This piece insulates the copper wires from the iron in one slot of a 220 V, inverter-fed motor.
- The stator core is 100 mm long with 18 slots. Measured from the motor's axis, each slot has a round bottom of radius 3.3 mm centred at 25.4 mm. Its straight sides close in towards the bore, to 4.4 mm apart at radius 19 mm, where a 2 mm mouth opens.
- Coils are drawn in through the mouth. A separate wedge closes the slot, with its legs inside the liner out to radius 22.1 mm.
- The end windings begin 3 mm beyond each end of the core.
- Winding temperature up to 130 °C; everything is varnished afterwards.
- Leave as much of the slot as possible for copper.
- 54,000 a year.

Aramid paper stands the heat and the sharp slot edges while staying thin. At 0.25 mm it takes only half a millimetre from the slot's width. The liner is a plain U that follows the slot: one thickness and one round bend, so it can be die-cut flat and formed hot over a mandrel.

It stays open towards the bore, because the coils come in that way. Its legs end at radius 19.1 mm, just short of the tooth tips, which leaves a 3 mm overlap with the wedge's legs. A path from copper to iron has to run the length of that overlap.

The liner is 105 mm long. It stands 2.5 mm out of each end of the core to keep the wires off the edge of the iron, and stops 0.5 mm before the end windings.

The part in CadQuery (millimetres):

```python
"""Slot liner."""

from math import cos, radians, sin
import cadquery as cq

CORE_L = 100
SLOTS = 18
SLOT_TOP = 19
SLOT_CENTRE = 25.4
SLOT_R = 3.3
LINER_T, LINER_TOP, CUFF = 0.25, SLOT_TOP + 0.1, 2.5


def slot(inset, top):
    """A stator slot on +X, between parallel teeth, with a round bottom."""
    r, a = SLOT_R - inset, radians(180 / SLOTS)
    narrow, x, y = (r - (SLOT_CENTRE - top) * sin(a)) / cos(a), SLOT_CENTRE - r * sin(a), r * cos(a)
    return (
        cq.Workplane("XY")
        .moveTo(x, y)
        .lineTo(top, narrow)
        .lineTo(top, -narrow)
        .lineTo(x, -y)
        .threePointArc((SLOT_CENTRE + r, 0), (x, y))
        .close()
    )


length = CORE_L + 2 * CUFF
liner = slot(0, LINER_TOP).extrude(length).cut(slot(LINER_T, SLOT_TOP).extrude(length))

result = liner
```
